On each side of a utility vehicle a sloping strut props the upper frame rail against the loads of the rear spring. The strut runs beside the rail, not under it, so something has to bridge the gap. Please design that bridge.

Datum is the centre of the rail's outer face; the rail is 50 mm high. The strut is a 40 x 40 mm tube at 30° to the horizontal. Its centre line lies 30 mm outboard of the face and ends 10 mm below the datum, where the strut is cut off level. At full bump it pulls or pushes with 12 kN along its length. Expect mud and stone chips. We build five vehicles a year with two of these each.

A 40 mm tube cut level at 30° leaves a footprint 40 / sin 30° = 80 mm long. That settles the width: a piece of 80 x 30 x 3 box tube, laid flat, takes the whole footprint. Its corners are rounded to 4.5 mm, so 71 mm of that is flat seat, and the weld fills the gap under the strut's front and rear walls. It is 50 mm long, so it ends level with the strut's outer wall, and both ends are plain square cuts.

The 12 kN splits into 6 kN vertical and 10.4 kN along the vehicle, both 30 mm from the rail. They bend the stub by 180 and 310 N m, which gives about 28 and 27 MPa, or 55 MPa in the worst corner. The 10.4 kN also acts on the stub's underside, 15 mm below its middle, and twists it by 156 N m. That adds 13 MPa of shear to the 33 MPa that the 6 kN puts into the side walls; together with the bending it comes to about 100 MPa. S355 has ample reserve for shocks and for the welds at both ends. With a height of 30 mm the stub stays within the rail's side wall, so there is room for a weld all round.

Left open, the outer end would be a pocket 50 mm deep: mud would pack into it and rust the stub from within. So a cap of 3 mm plate, 76 x 26 mm, is welded all round over that end before painting. It is 2 mm smaller than the tube on every side, which leaves a ledge for the weld, and it brings the whole stub to 53 mm long.

CAD program (CadQuery, mm):

```python
"""Rail stub.

x counts outward from the vehicle's middle, so the rail's outer face is at x = 270; y runs along the rail.
z = 0 is the stub's mid-height, 5 mm above the centre of the rail's face.
"""

import cadquery as cq

TUBE_CORNER = 1.5
RAIL_X = 245
RAIL_STUB = (80, 30, 3)
END_CAP = (3, 2)  # thickness, and the ledge left round it for the weld
CRADLE_X = 300

(w, h, wall), (t, ledge) = RAIL_STUB, END_CAP
start, end = RAIL_X + 25, CRADLE_X + 20

bore = (
    cq.Workplane("YZ", origin=(start, 0, 0))
    .rect(w - 2 * wall, h - 2 * wall)
    .extrude(end - start)
    .edges("|X")
    .fillet(TUBE_CORNER * wall - wall)
)
tube = (
    cq.Workplane("YZ", origin=(start, 0, 0))
    .rect(w, h)
    .extrude(end - start)
    .edges("|X")
    .fillet(TUBE_CORNER * wall)
    .cut(bore)
)

# The cap keeps mud out of the outer end
cap = (
    cq.Workplane("YZ", origin=(end, 0, 0))
    .rect(w - 2 * ledge, h - 2 * ledge)
    .extrude(t)
    .edges("|X")
    .fillet(TUBE_CORNER * wall - ledge)
)

result = tube.union(cap)
```
